This ring stands still on a trailer spindle as the inner raceway for 24 tapered rollers; measured from the spindle's shoulder (112 mm across, 7 mm fillet), it needs a bore of 89.974 mm, +0.025/0, and a face at 40 mm for a spacer tube 98 mm outside. The rollers taper 1.3° a side, on axes at 11.2° that meet the spindle's axis at 320 mm; each is 29 mm long, with its large end 317.4 mm from that apex, domed to 255 mm radius, and a 1 mm corner at its small end. The ring must stop them both ways inside a cage that leaves 131 mm free at the shoulder and 111 mm at the spacer, while one roller presses with up to 20.8 kN and pushes 0.95 kN towards its large end, sliding in oil; its small end gives way 1.2 mm during assembly and 0.7 mm afterwards. Needed: 200,000 a year.

The rollers' taper and tilt put the raceway at 11.2 − 1.3 = 9.9°, running to the same apex. Line contact under 20.8 kN needs a hard skin, and a ring that thins to 4.5 mm needs a tough core, so I use 16MnCr5: forged, turned, case hardened, then ground and honed.

The large rib is 119 mm across, enough to back onto the shoulder. Its thrust face leans 1° from square to the roller, so the dome touches 255 × sin 1° = 4.45 mm off the roller's axis, near the middle of the face. The small rib is 101.5 mm across. A roller must rise about 1.0 mm to pass it, which lies between the 1.2 mm free during assembly and the 0.7 mm left later. It stands 0.3 mm off a seated roller.

Grooves at both ends of the raceway let the grinding wheels run out. The large one continues under the thrust face. A 7.5 mm radius at the back of the bore clears the spindle's fillet.

The model, in FreeCAD:

```python
"""Cone."""

import FreeCAD as App
import Part
from FreeCAD import Vector
from math import cos, radians, sin, tan

APEX_Z = 320
CUP_ANGLE = 12.5  # the rollers' envelope, for the raceway of the standard cup HM218210, which is sold apart
ROLLER_TAPER = 1.3  # a side
ROLLER_TILT = CUP_ANGLE - ROLLER_TAPER
RACE_ANGLE = ROLLER_TILT - ROLLER_TAPER
ROLLER_SEAT = 317.4  # apex to the large end
ROLLER_LENGTH = 29
DOME_R = 255  # ground large end
BORE = 89.974
WIDTH = 40
BACK_RADIUS = 7.5  # clears the spindle's 7 mm fillet
BORE_CHAMFER = 0.6
SMALL_RIB_D = 101.5
SMALL_RIB_CHAMFER = 0.8
RIB_GAP = 0.3  # small rib to a seated roller
LARGE_RIB_D = 119  # backs onto a spindle shoulder of 112
RIB_LEAN = 1  # thrust face to the roller's end: the dome touches at mid height
RIB_CHAMFER = 0.5
RELIEF_WIDTH = 1.5  # grinding relief at each end of the raceway, and at the foot of the thrust face
RELIEF_R, RELIEF_DEPTH = 0.8, 0.45  # of the small relief
UNDERCUT_R, UNDERCUT_FLANK = 0.6, 25  # the large relief runs on under the thrust face, and rises to it at this angle


def on_ray(angle, along):
    """(r, z) so far from the apex along a line at this angle to the axis."""
    return along * sin(radians(angle)), APEX_Z - along * cos(radians(angle))


def on_rib(foot, angle, r):
    """The point at radius r of a rib's face, which rises outward from its foot at this angle."""
    return r, foot[1] + (r - foot[0]) * tan(radians(angle))


def fillet(corner, back, ahead, radius):
    """Start, middle and end of the arc that rounds a corner, given the unit vectors along its two sides."""
    half = back.getAngle(ahead) / 2
    setback = radius / tan(half)
    inward = (back + ahead).normalize()
    return [corner + back * setback, corner + inward * (radius / sin(half) - radius), corner + ahead * setback]


THRUST_ANGLE = ROLLER_TILT - RIB_LEAN
RACE_END = ((ROLLER_SEAT - DOME_R) * cos(radians(RIB_LEAN)) + DOME_R) / cos(radians(THRUST_ANGLE - RACE_ANGLE))
RACE_START = (ROLLER_SEAT - ROLLER_LENGTH - RIB_GAP) / cos(radians(ROLLER_TAPER))
LARGE_FOOT, SMALL_FOOT = on_ray(RACE_ANGLE, RACE_END), on_ray(RACE_ANGLE, RACE_START)
RACEWAY = [on_ray(RACE_ANGLE, RACE_END - RELIEF_WIDTH), on_ray(RACE_ANGLE, RACE_START + RELIEF_WIDTH)]
LARGE_TIP, THRUST_START = (on_rib(LARGE_FOOT, THRUST_ANGLE, r) for r in (LARGE_RIB_D / 2, LARGE_FOOT[0] + RELIEF_WIDTH))
LARGE_ROOT = on_rib(THRUST_START, UNDERCUT_FLANK, RACEWAY[0][0])
SMALL_TIP, SMALL_ROOT = (on_rib(SMALL_FOOT, ROLLER_TILT, r) for r in (SMALL_RIB_D / 2, SMALL_FOOT[0] - RELIEF_DEPTH))

section = [(BORE / 2, 0), (LARGE_RIB_D / 2, 0), LARGE_TIP, THRUST_START, LARGE_ROOT, *RACEWAY, SMALL_ROOT, SMALL_TIP,
           (SMALL_RIB_D / 2, WIDTH), (BORE / 2, WIDTH)]
fillets = {
    (BORE / 2, 0): BACK_RADIUS,
    SMALL_ROOT: RELIEF_R,
    LARGE_ROOT: UNDERCUT_R,
}
chamfers = {
    (BORE / 2, WIDTH): BORE_CHAMFER,
    (SMALL_RIB_D / 2, WIDTH): SMALL_RIB_CHAMFER,
    (LARGE_RIB_D / 2, 0): RIB_CHAMFER,
    LARGE_TIP: RIB_CHAMFER,
}

# Each corner becomes one point, the two ends of a chamfer or the three points of an arc
points = [Vector(r, 0, z) for r, z in section]
corners = []
for i, key in enumerate(section):
    point = points[i]
    back = (points[i - 1] - point).normalize()
    ahead = (points[(i + 1) % len(points)] - point).normalize()
    if key in fillets:
        corners.append(fillet(point, back, ahead, fillets[key]))
    elif key in chamfers:
        corners.append([point + back * chamfers[key], point + ahead * chamfers[key]])
    else:
        corners.append([point])

edges = []
for corner, following in zip(corners, corners[1:] + corners[:1]):
    if len(corner) == 3:
        edges.append(Part.Arc(*corner).toShape())
    elif len(corner) == 2:
        edges.append(Part.LineSegment(*corner).toShape())
    edges.append(Part.LineSegment(corner[-1], following[0]).toShape())

result = Part.makeSolid(Part.Wire(edges).revolve(Vector(0, 0, 0), Vector(0, 0, 1), 360))
Part.show(result)
```
